Metal vapour from the arc in a vacuum switch must not coat the inside of its ceramic tube. Design the shield that prevents it. It also forms the joint between the tube and a Kovar can.

Measure from the can's sealing face, positive toward the ceramic. The can has a pilot 37.1 mm across and 2.5 mm long, with a 1.5 mm root radius. The ceramic begins at 0.6 mm, under 0.1 mm of silver; it is 46 mm outside with a bore of 39 ± 0.2 mm. A moving cup 31.8 mm across, at the opposite voltage, ends at 21.1 mm. Wear brings that end down to 19.1 mm, and it must always reach past the shield. Keep 2 mm between the two when they are centred.

Parts are brazed together near 970 °C. The joint must stay tight on cooling, when can and ceramic shrink unequally. 60,000 a year.

Soft copper does both jobs. A flange 0.5 mm thick and 47.5 mm across fills the space between can and ceramic, and yields as they shrink instead of cracking the ceramic.

The tube reaches 18 mm, which leaves the cup 1.1 mm ahead even when worn. At 37.8 mm outside it stands 0.6 mm off the ceramic; at 36.8 mm inside it stands 2.5 mm off the cup.

Next to the flange the tube widens to a neck of 38.3 mm. This centres the shield in the ceramic. In the furnace the copper outgrows the ceramic by about 11.5 × 10⁻⁶ × 38.3 × 950 = 0.4 mm, and the smallest bore still leaves 0.5 mm. The neck's 37.3 mm bore takes the can's pilot with 0.2 mm of play.

The shield is drawn as a stepped cup and its floor is cut off. Tumbling rounds the free rim, which is live.

CAD program (build123d, mm):

```python
"""Vapour shield."""

from build123d import *

SHIELD_FLANGE_D, SHIELD_T = 47.5, 0.5
SHIELD_D, SHIELD_L, SHIELD_R = 37.8, 18, 1
NECK_D, NECK_L, NECK_TAPER = 38.3, 3.5, 2  # centres it in the bore as fired, with room to grow in the furnace
OFFCUT = 2.5  # can and shield are drawn this much deeper, and their floors are cut off


def revolved(*corners):
    """A body of revolution about z through corners (diameter, z) or (diameter, z, fillet radius)."""
    with BuildPart() as body:
        with BuildSketch(Plane.XZ) as section:
            Polygon((0, corners[0][1]), *[(d / 2, z) for d, z, *_ in corners], (0, corners[-1][1]), align=None)
            for d, z, radius in (c for c in corners if len(c) == 3):
                fillet(section.vertices().sort_by_distance((d / 2, z, 0))[0], radius)
        revolve(axis=Axis.Z)
    return body.part


def shield_form(wall=0, flange_d=SHIELD_FLANGE_D):
    """The outside of the vapour shield as drawn, with its free end on z = 0, or with wall its inside."""
    d, neck_d, neck, flange = SHIELD_D - 2 * wall, NECK_D - 2 * wall, SHIELD_L - NECK_L, SHIELD_L - SHIELD_T + wall
    return revolved((d, wall - OFFCUT, OFFCUT - wall), (d, neck - NECK_TAPER, 2 * SHIELD_R + wall), (neck_d, neck, 2 * SHIELD_R - wall),
                    (neck_d, flange, SHIELD_R + wall), (flange_d, flange), (flange_d, SHIELD_L + wall))


with BuildPart() as shield:
    add(shield_form())
    add(shield_form(SHIELD_T), mode=Mode.SUBTRACT)
    split(bisect_by=Plane.XY)

result = shield.part
```
